- Job: the rigid crosspiece behind the wearer's pelvis in a walking exoskeleton. It ties two hip abduction drives to an upright spine.
- Datum: middle of the rear face.
- Drives: their output flanges seat on the rear face, centred 90 mm left and right. Each flange is 98 mm across with a 52 mm bore, twelve M3 screws on a 64 mm circle entering from the front, and two 3 mm dowels that project 3 mm. The dowels lie on the same circle, 75 degrees above and below the horizontal, on the side toward the middle. On that side each flange also has two stop ears, which reach 58.5 mm from its centre. Inside the bore, the drive's hub comes within 0.5 mm of the rear face over a 31.4 mm circle, and within 2 mm around that.
- Spine: a flat bar 56 mm wide on the front face, with M6 threads at (±7, 25) and (±12, -25).
- Load from each side: 102 N m about the fore-aft axis; 102 N m about the sideways axis, plus 1.2 kN upright at the hip, 160 mm in front of the datum.
- Indoors, dry. Two a year.

Both drives must keep parallel axes under torque in two directions, so this is one plate, milled from 7075 and anodised. A welded frame would need machining after welding to bring its two seats into one plane.

The plate is 14 mm thick and 80 mm high between two round ends of 98 mm, which back the flanges fully but for the tips of their stop ears. These overhang the plate's edge by about 3 mm, and take their load in their own plane. One leg twists it with up to 102 + 1.2 × 160 = 294 N m, which gives 294,000/(80 × 14²/3 × 0.89) = 63 MPa in the plain section; stiffness, not strength, sets the size.

A 1.5 mm pilot, 0.16 mm smaller than the bore, leads each flange on; the dowels, in slip-fit holes of 3.03 mm, fix its place. On the front, pockets of 78 mm leave 10 mm under the countersunk M3 heads, so these stay below the face. A 44 mm hole through each seat and pilot clears the drive's hub, which a solid pilot would hit, and saves weight. The necks have 10 mm radii, which a large cutter leaves. Four 6.6 mm holes pass the spine's screws.

The part in FreeCAD (millimetres):

```python
"""Pelvis member."""

import math
import FreeCAD as App
import Part
from FreeCAD import Vector

ABDUCTION_OUT = 90
UNIT_R = 49
FLANGE_BORE = 52
FLANGE_PCD = 64
FLANGE_SCREWS = 12
FLANGE_DOWELS = (15, 165)
FLANGE_DOWEL_D = 3
FLANGE_DOWEL_Z = -3
DOWEL_OVER = 0.01
MOUNT_T = 10
MOUNT_POCKET = 78
MOUNT_PILOT = 1.5
PELVIS_T = 14
PELVIS_HOLES = [(-7, 25), (7, 25), (-12, -25), (12, -25)]
CLEARANCE = {2: 2.4, 2.5: 2.9, 3: 3.4, 4: 4.5, 5: 5.5, 6: 6.6, 8: 9}
IN = Vector(0, 0, -1)


def sin(angle):
    return math.sin(math.radians(angle))


def cos(angle):
    return math.cos(math.radians(angle))


def slipped(d):
    return round(d + DOWEL_OVER + 0.02, 2)


def polar(radius, angle):
    return radius * cos(angle), radius * sin(angle)


def circle_of(pcd, count, z, start=0):
    return [Vector(*polar(pcd / 2, start + 360 * k / count), z) for k in range(count)]


def outline(half_width, radius):
    """The plan: a bar between two discs, with its inside corners rounded."""
    # centre of the rounding at +x, +y, and where it meets the bar and the disc
    disc = Vector(ABDUCTION_OUT, 0, 0)
    y = half_width + radius
    centre = Vector(ABDUCTION_OUT - math.sqrt((UNIT_R + radius) ** 2 - y ** 2), y, 0)
    to_disc = (disc - centre).normalize()
    on_bar = centre + Vector(0, -radius, 0)
    on_disc = centre + to_disc * radius
    middle = centre + (to_disc + Vector(0, -1, 0)).normalize() * radius

    edges = []
    for s in (1, -1):
        def p(point, side=1):
            return Vector(s * point.x, s * side * point.y, 0)

        edges += [
            Part.LineSegment(Vector(-s * on_bar.x, s * on_bar.y, 0), p(on_bar)).toShape(),
            Part.Arc(p(on_bar), p(middle), p(on_disc)).toShape(),
            Part.Arc(p(on_disc), Vector(s * (ABDUCTION_OUT + UNIT_R), 0, 0), p(on_disc, -1)).toShape(),
            Part.Arc(p(on_disc, -1), p(middle, -1), p(on_bar, -1)).toShape(),
        ]
    return Part.Face(Part.Wire(edges))


def turned(profile):
    """Revolves a lathe profile of (r, z) about z."""
    points = [Vector(r, 0, z) for r, z in profile]
    section = Part.Face(Part.makePolygon(points + points[:1]))
    return section.revolve(Vector(0, 0, 0), Vector(0, 0, 1), 360)


def holes(places, d, depth):
    return [Part.makeCylinder(d / 2, depth, place, IN) for place in places]


def countersunk(places, d, depth, hole=None):
    """Clearance holes for ISO 10642 heads, sunk from below."""
    r, head = (hole or CLEARANCE[d]) / 2, 1.12 * d
    tool = turned([(0, 0), (head, 0), (r, head - r), (r, depth), (0, depth)])
    return [tool.translated(place) for place in places]


def flange_mount(member, x, turn):
    """Pilot, pocket, screw and dowel holes for an output flange that lies on z = 0."""
    centre = Vector(x, 0, 0)
    r = FLANGE_BORE / 2 - 0.08
    pilot = turned([(0, 0), (r, 0), (r, MOUNT_PILOT - 0.4), (r - 0.4, MOUNT_PILOT), (0, MOUNT_PILOT)])
    member = member.fuse(pilot.translated(centre)).removeSplitter()
    member = member.cut(holes([Vector(x, 0, -MOUNT_T)], MOUNT_POCKET, 30)[0])
    member = member.cut(holes([Vector(x, 0, MOUNT_PILOT)], 44, 30)[0])
    screws = [centre + p for p in circle_of(FLANGE_PCD, FLANGE_SCREWS, -MOUNT_T, turn)]
    pins = [centre + Vector(*polar(FLANGE_PCD / 2, turn + angle), 0) for angle in FLANGE_DOWELS]
    tools = countersunk(screws, 3, MOUNT_T, 3.2)
    tools += holes(pins, slipped(FLANGE_DOWEL_D), 1 - FLANGE_DOWEL_Z)
    return member.cut(tools)


def make_pelvis_member():
    member = outline(40, 10).extrude(Vector(0, 0, -PELVIS_T))
    for x in (-ABDUCTION_OUT, ABDUCTION_OUT):
        member = flange_mount(member, x, math.copysign(90, x))
    member = member.cut(holes([Vector(x, y, 0) for x, y in PELVIS_HOLES], CLEARANCE[6], PELVIS_T))
    return member.removeSplitter()


result = make_pelvis_member()
Part.show(result)
```
